Behind a demolition robot's cooler, an engine-driven fan, two pulleys and a belt turn in the open. Anyone who opens a hatch must not get a finger to them, yet the fan's air has to come in this way.

Datum: the fan's axis on the face of the engine's gear case; y rearward, z up, x toward the cooler, in mm.

- Gear case face: y −170 to 160, z −220 to 70, with M8 holes at y −140 and 130, z −190 and 40
- Belt 4 thick round two pulleys: fan pulley 110 across on the axis; crank pulley 140 across at (20, −130)
- Fan 420 across, starting 45 from the face
- Cooler cowl: a neck 480 square about the axis, starting at x = 45; from x = 85 the cowl stands out 61 above it and 65 below. It stands on the frame, while the engine sways by up to 13 in any direction
- Counterweight, also on the frame: a flat face at y = 275, up to z = 188
- Finger safety to ISO 13857
- 40 a year

Engine and cowl move against each other, so the guard can be fixed to only one of them. It is bolted to the gear case, and its rims reach over the cowl's neck without touching.

It is a tray of 2 mm S235, cut by laser and folded up on four sides. Inside it measures 512 mm, which leaves 16 mm round the neck for 13 mm of sway. The rims are 65 mm deep and overlap the neck by 20 mm, so at least 7 mm remains when the engine sways away.

Slots 8 mm wide at a pitch of 11 mm let air in beside the gear case and through the rims. A slot of that width needs 20 mm to the danger; the belt comes nearest, 23 mm from the slots below the gear case, and the fan stays more than 40 mm away. The 16 mm gap round the neck would need 120 mm, but the way through it to the fan is only about 50 mm, 20 along the neck and 30 inward, so left open it misses ISO 13857 by 70 mm; when the sway opens the gap to 29 mm, it would even need 850 mm. A skirt of 2 mm fabric-reinforced rubber therefore closes this gap all round, and the engine must not run without it. It is a piece of its own, which the program below leaves out, and 100 mm wide: 20 mm are bonded to the bare steel of the rims' outside, which has no slots there and is masked when the guard is painted; 60 mm are free for the sway; and 20 mm are clamped to the cowl under steel strips with M6 screws. The cooler's designer is asked for their threads, M6 rivet nuts every 100 mm: in the cowl's sides 50 mm beyond the rims' edge, and above and below in the face of its step, 15 mm from the outer edge. The free part then spans 44 mm at most, and 57 mm when the engine sways away. With the gap shut, all the air comes through the slots, whose 0.14 m² match the fan's disc. The rims have no room for studs: the counterweight stands 17 mm behind the rear one, and the sway leaves 4 mm of that, of which the skirt takes 2 mm. One opening over the gear case clears the pulleys by 7 mm.

CAD program (CadQuery, mm):

```python
"""Fan guard. A slotted tray on the gear case, in (y, z) about the fan. Its rims reach over the cowl's neck, so that it shuts in fan, pulleys and belt, and still sways with the engine."""

import math
import cadquery as cq

CLEARANCE = {4: 4.5, 6: 6.6, 8: 9, 10: 11, 12: 13.5, 16: 17.5, 20: 22}
COWL = 480
SWAY = 16
FAN_GUARD_T, FAN_GUARD_DEPTH, FAN_GUARD_SLOT, FAN_GUARD_PITCH = 2, 65, 8, 11


def on_circle(centre, radius, angle):
    return (centre[0] + radius * math.cos(angle), centre[1] + radius * math.sin(angle))


FAN_AT = (340, -20, 130)
GEAR_CASE = (-190, 140, -90, 200)
FAN_GUARD_SCREWS = [(y, z) for y in (-160, 110) for z in (-60, 170)]
PULLEYS = (140, 110)

t, half = FAN_GUARD_T, COWL / 2 + SWAY + FAN_GUARD_T
flat, about_fan = half - 2 * t - 0.5, lambda y, z: (y - FAN_AT[1], z - FAN_AT[2])

# A folded channel, with one inner bend radius
inside = (
    cq.Workplane("XY", origin=(0, 0, t))
    .box(2 * (half - t), 2 * flat, FAN_GUARD_DEPTH - t, centered=(True, True, False))
    .edges("|Y and <Z")
    .fillet(t + 0.5)
)
channel = (
    cq.Workplane("XY")
    .box(2 * half, 2 * flat, FAN_GUARD_DEPTH, centered=(True, True, False))
    .edges("|Y and <Z")
    .fillet(2 * t + 0.5)
    .cut(inside)
)
part = channel.union(channel.rotate((0, 0, 0), (0, 0, 1), 90))

(y0, z0), (y1, z1), rows = about_fan(*GEAR_CASE[::2]), about_fan(*GEAR_CASE[1::2]), int((flat - 10) / FAN_GUARD_PITCH)
openings = cq.Workplane("XY")
for z in (k * FAN_GUARD_PITCH for k in range(-rows, rows + 1)):
    beside_case = z0 - FAN_GUARD_SLOT < z < z1 + FAN_GUARD_SLOT
    edges = [(12 - flat, y0 - 4), (y1 + 4, flat - 12)] if beside_case else [(12 - flat, -84), (-78, 78), (84, flat - 12)]
    for a, b in edges:
        openings = openings.moveTo((a + b) / 2, z).rect(b - a, FAN_GUARD_SLOT)

# The opening for the belt wraps round both pulleys
fan, crank = (0, 0), about_fan(0, 0)
fan_r, crank_r = PULLEYS[1] / 2 + 7, PULLEYS[0] / 2 + 7
way = math.atan2(crank[1], crank[0])
lean = math.acos((fan_r - crank_r) / math.hypot(*crank))
openings = (
    openings.moveTo(*on_circle(fan, fan_r, way - lean))
    .lineTo(*on_circle(crank, crank_r, way - lean))
    .threePointArc(on_circle(crank, crank_r, way), on_circle(crank, crank_r, way + lean))
    .lineTo(*on_circle(fan, fan_r, way + lean))
    .threePointArc(on_circle(fan, fan_r, way + math.pi), on_circle(fan, fan_r, way - lean))
    .close()
    .pushPoints([about_fan(y, z) for y, z in FAN_GUARD_SCREWS])
    .circle(CLEARANCE[8] / 2)
    .extrude(t)
)
part = part.cut(openings)

# The rims' last 22 mm stay whole: the rubber skirt that closes the gap to the cowl is bonded there, on bare steel
for plane in ("XZ", "YZ"):
    rim_slots = (
        cq.Workplane(plane, origin=(0, 0, 17 + FAN_GUARD_PITCH))
        .rarray(162, FAN_GUARD_PITCH, 3, 3)
        .rect(156, FAN_GUARD_SLOT)
        .extrude(half, both=True)
    )
    part = part.cut(rim_slots)

result = part
```
